Design the turning floor of a robot tower. Origin on the turning axis, x right, y to the rear, heights above the bench, in mm.

- Bearing: outer ring 120 across, top face at 32, eight M5 threads at radius 52.5. The inner ring, 86 across, stands still and ends at 32 too. The fixed base below ends at 29.
- Column: foot at 44, M5 threads at (46, 83), (-45.5, 79), (-45.5, 150), (24, 163).
- Motor: on a 58 x 42 x 3 plate, axis at (82, 98). Its 26 mm pulley goes down into the belt and slides 5 inward, 1.5 outward. The plate spans x = 61 to 119 and is held by M4 screws at (110, 84) and (110, 109).
- A fixed nest, radius 73, underside at 41 (43 between radii 58 and 71), covers the centre. A 26 mm sleeve passes through.
- Slip ring: round the sleeve, 42 across, top at 33. Two M3 screw heads on it, 5.5 across, at (18, 0) and (-18, 0), stand free in holes of the floor, which turns it by them.
- Wires run from (0, 22) to both sides of the column, at y = 136.
- Bench bolts at radius 168 are tightened from above.
- Lift's end stop: the counterweight hits the top at (21, 150) with 420 N; the stretched arm pulls up with 500 N at y = -320.
- Lift's lower stop: a post with an M4 stud, screwed in at (-24.5, 85.5).
- Spilled ethanol must not reach the bearing.
- 200 a year.

The column needs a thick foot, while the nest leaves little height over the bearing. So the part is stepped: 14 mm under the column, 8.5 mm over the bearing and 8 mm at the front rim. It is milled from 16 mm plate of 6061-T6, the underside first, and painted.

Under the column, 8.5 mm of metal is clamped and the M5 heads are sunk from below. The bearing's screw heads end 0.2 mm under the surface, clear of the nest. Around them a collar 1.5 mm high, hidden under the nest, keeps spills out.

The end stop bends the neck at the bearing's edge: (420 N x 90 mm + 500 N x 380 mm) over 99 x 10.5² / 6 mm³ gives 125 MPa.

The pulley passes a 38 mm hole. Slid 5 mm inward, it still clears the edge by 1 mm. Wires run in grooves 8.5 mm deep in the underside. Two 9.5 mm holes at radius 168 mm let a key reach each bench bolt as the tower is turned.

The model, in FreeCAD:

```python
"""Turntable."""

import FreeCAD as App
import Part
from FreeCAD import Vector
from math import atan2, cos, degrees, radians, sin, sqrt

BOLT_R = 168
SEAT_Z = 17
MAIN_D = 120
MAIN_H = 15
RING_D = 42
RING_TOP = 33
RING_PINS = [(18, 0), (-18, 0)]
TABLE_R, TABLE_Z, TABLE_TOP, TABLE_EDGE = 177, 30, 38, 3
HUB_R, HUB_W, HUB_TOP, BEVEL_ANGLE = 77.5, 108, 40.5, 43
COLLAR_R, COLLAR_T, COLLAR_TOP = 62, 3, 42  # it keeps spills from the bearing and the slip ring
STEP_R, STEP_Y, STEP_Z, ACCESS_Y = 174, 65.5, 44, 82
TUNNEL_Y, TUNNEL_LEFT, TUNNEL_RIGHT, TUNNEL_TOP = 136, -55, 66, 38.5  # wire way under the turntable
NEST_R = 73
PORTS = [(46, 83), (-45.5, 79), (-45.5, 150), (24, 163)]  # screw ports
STOP = (-24.5, 85.5)
TOWER_MOTOR = (82, 98)
SLACKEN, TIGHTEN, MOTOR_PLATE_SIZE, MOTOR_PLATE_T = 5, 1.5, (58, 42), 3  # a motor slides in to take its belt, and out to tension it
MOTOR_PLATE, PLATE_SLIDE = Vector(*TOWER_MOTOR, TABLE_TOP - MOTOR_PLATE_T), degrees(atan2(*TOWER_MOTOR[::-1]))
CLEARANCE, HEAD_CLEARANCE = 5.5, 9  # M5 cap screws
Z_AXIS = Vector(0, 0, 1)


def polar(r, angle):
    return r * cos(radians(angle)), r * sin(radians(angle))


def around(r, n, start=0):
    return [polar(r, start + 360 * k / n) for k in range(n)]


def both_sides(*spots):
    return [(s * x, y) for x, y in spots for s in (1, -1)]


def disc(d, z0, z1, x=0, y=0):
    return Part.makeCylinder(d / 2, z1 - z0, Vector(x, y, z0))


def outline(*corners):
    """A face through corners (x, y, z)."""
    points = [Vector(*c) for c in corners]
    return Part.Face(Part.makePolygon(points + points[:1]))


table = disc(2 * TABLE_R, TABLE_Z, TABLE_TOP)
table = table.makeFillet(TABLE_EDGE, [e for e in table.Edges if e.CenterOfMass.z > TABLE_TOP - 0.1])

hub_h = STEP_Z - TABLE_TOP
neck = Part.makeBox(HUB_W, STEP_Y + 1, hub_h, Vector(-HUB_W / 2, 0, TABLE_TOP))
step = disc(2 * STEP_R, TABLE_TOP, STEP_Z).common(
    Part.makeBox(2 * STEP_R, STEP_R, hub_h, Vector(-STEP_R, STEP_Y, TABLE_TOP)))
hub = disc(2 * HUB_R, TABLE_TOP, STEP_Z).multiFuse([neck, step]).removeSplitter()
corners = [e for e in hub.Edges
           if e.BoundBox.XLength < 0.1 and e.BoundBox.YLength < 0.1
           and abs(abs(e.CenterOfMass.x) - HUB_W / 2) < 0.1]
hub = hub.makeFillet(3.5, corners)

cut = outline((-TABLE_R, -TABLE_R, HUB_TOP), (-TABLE_R, STEP_Y, HUB_TOP),
              (-TABLE_R, STEP_Y + STEP_Z - HUB_TOP, STEP_Z), (-TABLE_R, -TABLE_R, STEP_Z))
hub = hub.cut(cut.extrude(Vector(2 * TABLE_R, 0, 0)))
hub = hub.cut(disc(2 * NEST_R + 2, HUB_TOP, STEP_Z))
table = table.fuse(hub).removeSplitter()

collar = disc(2 * COLLAR_R, HUB_TOP, COLLAR_TOP).cut(disc(2 * (COLLAR_R - COLLAR_T), HUB_TOP, COLLAR_TOP))
table = table.fuse(collar).removeSplitter()

bevel = outline((HUB_R, 0, TABLE_TOP), (HUB_R, 0, HUB_TOP), (HUB_R - HUB_TOP + TABLE_TOP, 0, HUB_TOP))
bevel = bevel.rotated(Vector(0, 0, 0), Z_AXIS, 180 - BEVEL_ANGLE)
table = table.cut(bevel.revolve(Vector(0, 0, 0), Z_AXIS, 180 + 2 * BEVEL_ANGLE))
for x, y in both_sides(polar(HUB_R, BEVEL_ANGLE)):  # the bevel runs out beside the neck
    table = table.cut(Part.makeCone(0, HUB_TOP - TABLE_TOP, HUB_TOP - TABLE_TOP, Vector(x, y, TABLE_TOP)))

for x, y in both_sides((sqrt(BOLT_R**2 - ACCESS_Y**2), ACCESS_Y)):  # a key reaches the bench bolts through these
    table = table.cut(disc(9.5, TABLE_Z, STEP_Z, x, y))
table = table.cut(disc(MAIN_D + 0.05, TABLE_Z, SEAT_Z + MAIN_H))
table = table.cut(disc(92, TABLE_Z, RING_TOP + 0.5))
table = table.cut(disc(27, TABLE_Z, STEP_Z))
for x, y in RING_PINS:
    table = table.cut(disc(6.2, TABLE_Z, STEP_Z, x, y))

tunnel_h = TUNNEL_TOP - TABLE_Z
table = table.cut(Part.makeBox(9, TUNNEL_Y - 22, tunnel_h, Vector(-4.5, 22, TABLE_Z)))
table = table.cut(Part.makeBox(TUNNEL_RIGHT - TUNNEL_LEFT, 14, tunnel_h, Vector(TUNNEL_LEFT, TUNNEL_Y - 7, TABLE_Z)))
for x, y in [(TUNNEL_LEFT, TUNNEL_Y), (TUNNEL_RIGHT, TUNNEL_Y), (0, RING_D / 2 + 1)]:  # the last lies over the slip ring's tags
    table = table.cut(disc(14, TABLE_Z, STEP_Z, x, y))

length, width = MOTOR_PLATE_SIZE
slide_x, slide_y = polar((TIGHTEN - SLACKEN) / 2, PLATE_SLIDE)
pocket = Part.makeBox(length + 6, width + 6, STEP_Z - MOTOR_PLATE.z,
                      MOTOR_PLATE + Vector(slide_x - width / 2 - 3, slide_y - width / 2 - 3, 0))
pocket = pocket.makeFillet(3.5, [e for e in pocket.Edges if e.BoundBox.XLength < 0.1 and e.BoundBox.YLength < 0.1])
table = table.cut(pocket)
table = table.cut(disc(38, TABLE_Z, MOTOR_PLATE.z, *TOWER_MOTOR))  # the pulley goes down through here, into the belt's loop
for x, y in [(28, -14), (28, 11)]:
    table = table.cut(disc(4, TABLE_Z, MOTOR_PLATE.z, MOTOR_PLATE.x + x, MOTOR_PLATE.y + y))
table = table.cut(disc(4, TABLE_Z, STEP_Z, *STOP))

# Outer ring screws
seat = SEAT_Z + MAIN_H
for x, y in around(52.5, 8, 22.5):
    table = table.cut(disc(CLEARANCE, seat, seat + 3.3, x, y))
    table = table.cut(disc(HEAD_CLEARANCE, seat + 3.3, seat + 3.3 + 6, x, y))

# Column screws
for x, y in PORTS:
    table = table.cut(disc(CLEARANCE, STEP_Z - 8.5, STEP_Z, x, y))
    table = table.cut(disc(HEAD_CLEARANCE, STEP_Z - 8.5 - 6, STEP_Z - 8.5, x, y))

result = table.removeSplitter()
Part.show(result)
```
